Cables that enter a control cabinet from below must be held just above its floor, at any place across the width, by clamps with a foot of 28 x 38 mm and a single 5.5 mm tapping screw. The part that carries them spans between two frame members, whose screw holes lie 1096 mm apart on a line 157 mm behind the frame's front, while the cables rise through a slot from 165 to 195 mm behind it. Over the left end stands an earth bar with 25 mm of height beneath it, but only 19 mm under the ends of its M8 bolts, whose places are on the line of the screw holes and 22 mm before and behind it; the load is the cables' own weight and a fitter's tug, and 300 cabinets a year take one each.

The clamps need a long, stiff seat that leaves the cable slot open. I take 1.5 mm galvanised DX51D, laser cut and folded to a channel 1116 mm long, which needs no paint inside the cabinet.

The channel is 44 mm wide with sides 20 mm high. They stiffen the long span and still pass under the earth bar with 5 mm to spare. They rise 1 mm past the ends of its bolts, but stand 3.5 mm clear of the nearest one. They also leave 41 mm between them: a clamp's foot, 38 mm long and held by one screw, can turn only about 7 degrees there when its cable is pulled.

The fitter sets their height. A tug of 200 N at the middle of the 1096 mm span, with the ends resting freely, gives 54,800 Nmm. With sides of only 14 mm the section has 1,670 mm4, and that is about 350 MPa, where this sheet yields at about 250, and 16 mm of sag, so such a rail stays bent. Sides of 20 mm give 4,610 mm4, about 175 MPa and 6 mm, and the rail springs back.

The end holes do not lie in the channel's middle. It reaches 35 mm forward of them and only 9 mm back, to 166 mm behind the frame's front, so 29 of the slot's 30 mm stay free.

Down the channel's middle run 21 screw holes of 4.2 mm at 50 mm pitch, so a clamp can sit close to where its cable comes up.

CAD program (build123d, mm):

```python
"""Clamp rail. x = 0 is the middle of its length; y = 0 is the line of the end holes, 157 behind the frame's front, and y runs to the rear; z = 0 is the underside."""

import math
from build123d import *

WIDTH = 1200
INSET = 3  # of a frame from the edge of its bay
SHEET = 1.5
BEND_R = {1: 1, SHEET: 2, 2: 2, 3: 3, 4: 4, 5: 5}  # inside radius for each thickness
PITCH = 25  # of the frame holes
MEMBER_ROWS = (24, 49)
PILOT, CLEAR = 4.2, 6.2  # for 5.5 tapping screws
CABLE_RAIL_X = WIDTH / 2 - INSET - MEMBER_ROWS[1]
CLAMP_RAIL_W, CLAMP_ROW = 44, -13
GRID = 50
CUT = Mode.SUBTRACT
PLANES = {"X": Plane.YZ, "Y": Plane.XZ, "Z": Plane.XY}
X, Y, Z = Vector(1, 0, 0), Vector(0, 1, 0), Vector(0, 0, 1)
AXES = {"X": X, "Y": Y, "Z": Z}
BOTH = (-1, 1)


def rounds(points, d):
    with BuildSketch() as sketch:
        with Locations(*points):
            Circle(d / 2)
    return sketch.sketch


def folded(points, t):
    """Section of sheet t thick that lies left of the line through the points."""
    spots = [Vector(*p) for p in points]
    ways = [(b - a).normalized() for a, b in zip(spots, spots[1:])]
    with BuildSketch() as sketch:
        with BuildLine():
            for side in (0, t):
                last = spots[0] + Z.cross(ways[0]) * side
                for corner, a, b in zip(spots[1:], ways, ways[1:]):
                    hand = math.copysign(1, a.cross(b).Z)
                    radius = BEND_R[t] + (t if hand > 0 else 0)
                    centre = corner - a * radius * math.tan(math.radians(a.get_angle(b)) / 2) + Z.cross(a) * hand * radius
                    arc = [centre - Z.cross(way) * hand * (radius - hand * side) for way in (a, (a + b).normalized(), b)]
                    Line(last, arc[0])
                    ThreePointArc(*arc)
                    last = arc[2]
                Line(last, spots[-1] + Z.cross(ways[-1]) * side)
            for end in (0, -1):
                Line(spots[end], spots[end] + Z.cross(ways[end]) * t)
        make_face()
    return sketch.sketch


def row(reach, pitch=PITCH, between=False):
    """Places at even pitch within reach of the middle: through it, or halfway between those."""
    count = int(reach // pitch) + 1
    return [at for k in range(-count, count + 1) if abs(at := (k + 0.5 * between) * pitch) <= reach]


def prism(axis, sketch, start, end, mode=Mode.ADD):
    """Extrudes a sketch along an axis. It lies on the other two: X: y, z; Y: x, z; Z: x, y."""
    return extrude((Pos(AXES[axis] * start) * PLANES[axis].location * sketch).faces(), end - start, AXES[axis], mode=mode)


def holes(axis, points, d, start, end):
    prism(axis, rounds(points, d), start, end, CUT)


def channel(w, depth, t, middle=0):
    return folded([(middle - w / 2, depth), (middle - w / 2, 0), (middle + w / 2, 0), (middle + w / 2, depth)], t)


with BuildPart() as part:
    prism("X", channel(CLAMP_RAIL_W, 20, SHEET, CLAMP_ROW), -CABLE_RAIL_X - 10, CABLE_RAIL_X + 10)  # sides that bear a fitter's tug, 5 below the earth bar
    holes("Z", [(s * CABLE_RAIL_X, 0) for s in BOTH], CLEAR, 0, SHEET)
    holes("Z", [(x, CLAMP_ROW) for x in row(CABLE_RAIL_X - 40, GRID)], PILOT, 0, SHEET)

result = part.part
```
